- A drone's tail panel plugs into the fuselage by its spar, a carbon tube of 8 mm outside and 6 mm inside. This piece ends the tube and lets a screw lock it.
- Socket: a plastic bore of 8.2 mm. Datum: its floor. The mouth is 28 mm out. The end must stay about 0.5 mm off the floor.
- An M3 thumb screw crosses the bore at right angles, 12.5 mm from the floor. Its axis passes 4.1 mm to one side of the bore's axis.
- The panel goes on and off by hand, and may stand at any angle about the spar when the piece is bonded. In the fuselage a second tube, 78 mm ahead of the spar, keeps the panel from turning.
- Load: 22 N of lift, 160 mm outside the mouth; a few newtons of pull.
- Dew and dust.
- 300 a year, two to each aircraft.

A locking groove cut in the tube would go right through its 1 mm wall, so the end has to be solid. I turn it from 6061-T6 and anodise it. A groove all round needs no alignment when the piece is bonded.

The head is 7.95 mm in diameter and 16 long, with a 0.8 mm chamfer to find the socket. Behind it a 5.9 mm spigot, 18 mm long, is bonded in the tube.

The groove's middle is 12 mm from the end. It is 5 mm in diameter, which clears the screw by 4.1 - 1.5 - 2.5 = 0.1 mm, while the head overlaps the screw by almost 1.4 mm. A width of 3.6 mm lets the screw in with 0.3 mm to each side.

The groove is the weak section. About half of the 3.5 N m at the mouth reaches it: 1,770 / 12.3 = 144 MPa, against a yield of some 240.

The part in CadQuery (millimetres):

```python
"""Tail spar end. Bonded in the spar; the thumb screw that locks the panel lies across its groove.

z = 0 is the end in the socket, 0.5 from the socket's floor, and z runs out toward the panel.
TAIL_SOCKET (this end) and TAIL_LOCK (the screw) are distances along the spar from the fuselage's axis.
"""

import cadquery as cq

TAIL_SPAR_TUBE = (8, 6)
TAIL_SOCKET = 8
TAIL_LOCK = 20
SPAR_END_L, SPAR_END_SPIGOT, LOCK_GROOVE = 16, 18, (5, 3.6)  # groove: diameter, width

SPAR_END_FITS = (TAIL_SPAR_TUBE[0] - 0.05, TAIL_SPAR_TUBE[1] - 0.1)  # in the frame's socket, in the spar

head, spigot = (d / 2 for d in SPAR_END_FITS)
neck, near, far = LOCK_GROOVE[0] / 2, *(TAIL_LOCK - TAIL_SOCKET + side * LOCK_GROOVE[1] / 2 for side in (-1, 1))
end = SPAR_END_L + SPAR_END_SPIGOT

result = (
    cq.Workplane("XZ")
    .polyline([
        (0, 0), (head - 0.8, 0), (head, 0.8), (head, near), (neck, near), (neck, far), (head, far),
        (head, SPAR_END_L), (spigot, SPAR_END_L), (spigot, end - 0.5), (spigot - 0.5, end), (0, end),
    ])
    .close()
    .revolve(360, (0, 0), (0, 1))
)
```
